Two formed ABS half shells meet edge to edge and make a bell-shaped robot skirt. Butted edges alone would crack when a chair hits them, so each of the two upright seams needs backing from inside.

Requirements:
- Follow the skirt's inner face along the seam. The wall is 4 mm thick, and its outside lies on a smooth curve through these radii and heights above the floor: 240 at 15, 274 at 40, 299 at 75, 307 at 130, 289 at 220, 247 at 350, 187 at 500, 124 at 646 and 117 at 662 mm. The hem ends it at 40 mm, and the roof at the top.
- The inner face is held true by the forming tool; the wall's thickness varies.
- Bond to both halves equally, with a glue line of about 0.1 mm.
- Stay between the base plate's top at 79 mm and the skirt's roof at about 635 mm.
- Clear the decks inside: radius 225 mm at 230 mm height, 165 mm at 381 mm.
- 300 a year, one part for both seams.

The backing has to bond to ABS shells, so it is ABS too and can be cemented. A flat strip that stands in the plane of the skirt's profile needs no bending: a router cuts the whole curve from 10 mm plate.

The outer edge follows the shell's inner face with 0.1 mm left for cement. That works because the tool fixes the inside of the shell, while the thickness varies outward.

The 10 mm thickness lies across the seam, so each half gets about 5 mm of bonded land. The rib is 14 mm deep towards the inside, which stiffens the joint against a knock from outside and stays well clear of the decks.

It runs from 80 to 615 mm, nearly the full height between base plate and roof. Both faces are flat and alike, so the same piece turned round serves the other seam.

The model, in build123d:

```python
"""Skirt rib, lying flat: x is the radius from the skirt's axis, y the height above the floor, and the seam's plane is z = 5."""

import functools
from build123d import *

WALL = 4
BOND = 0.1
RIB_T, RIB_W = 10, 14  # ribs behind the seams
SKIRT_RIB = (80, 615)
RING_Z, WAIST_GAP = 646, 4  # height of the part above the skirt, and the gap left under it
HEM_Z, SKIRT_TOP, SKIRT_EDGE, SKIRT_SLOPE = 40, RING_Z - WAIST_GAP, 13, 8  # heights of hem and roof, the radius of the roof's edge, and the degrees by which the roof falls outward
SKIRT = [(240, 15), (274, HEM_Z), (299, 75), (307, 130), (289, 220), (247, 350), (187, 500), (124, RING_Z), (117, 662)]  # radius, height
RING_D = 216
UPSTAND_R, UPSTAND_ROOT, SKIRT_END = 92, 4, 684  # a collar on the roof keeps spills out: its radius, the fillet at its root, and the height of its top


def corners_at(sketch, *points):
    return [sketch.vertices().sort_by_distance(p)[0] for p in points]


def inset(line, by, count):
    """Points along a curve, moved to its left."""
    return [line @ (k / count) + (line % (k / count)).rotate(Axis.Z, 90) * by for k in range(count + 1)]


@functools.cache
def skirt_section(wall=0.0, past=0):
    line = inset(Edge.make_spline([Vector(*p) for p in SKIRT]), wall, 20)
    top = Plane((RING_D / 2, SKIRT_TOP), z_dir=Vector(0, 1).rotate(Axis.Z, -SKIRT_SLOPE)).offset(-wall)
    with BuildSketch() as section:
        with BuildLine():
            Spline(line)
            Polyline(line[-1], (0, line[-1].Y), (0, line[0].Y), line[0])
        make_face()
        split(bisect_by=top, keep=Keep.BOTTOM)
        fillet(corners_at(section, SKIRT[-2]), max(SKIRT_EDGE - wall, 1))
        with Locations((0, HEM_Z - past)):
            Rectangle(400, SKIRT_END, align=Align.MIN, mode=Mode.INTERSECT)
        with Locations((0, SKIRT_END + past)):
            Rectangle(UPSTAND_R - wall, 90 + 2 * past, align=(Align.MIN, Align.MAX))
        fillet(corners_at(section, (UPSTAND_R - wall, SKIRT_TOP - wall)), max(UPSTAND_ROOT + wall, 1))
    return section.sketch


def rib(section, low, high, start=60):
    """A flat rib whose outer edge follows a section between two heights."""
    with BuildPart() as part:
        with BuildSketch():
            add(section(BOND))
            add(section(BOND + RIB_W), mode=Mode.SUBTRACT)
            with Locations((start, low)):
                Rectangle(400, high - low, align=Align.MIN, mode=Mode.INTERSECT)
        extrude(amount=RIB_T)
    return part.part


result = rib(lambda more: skirt_section(WALL + more), *SKIRT_RIB)
```
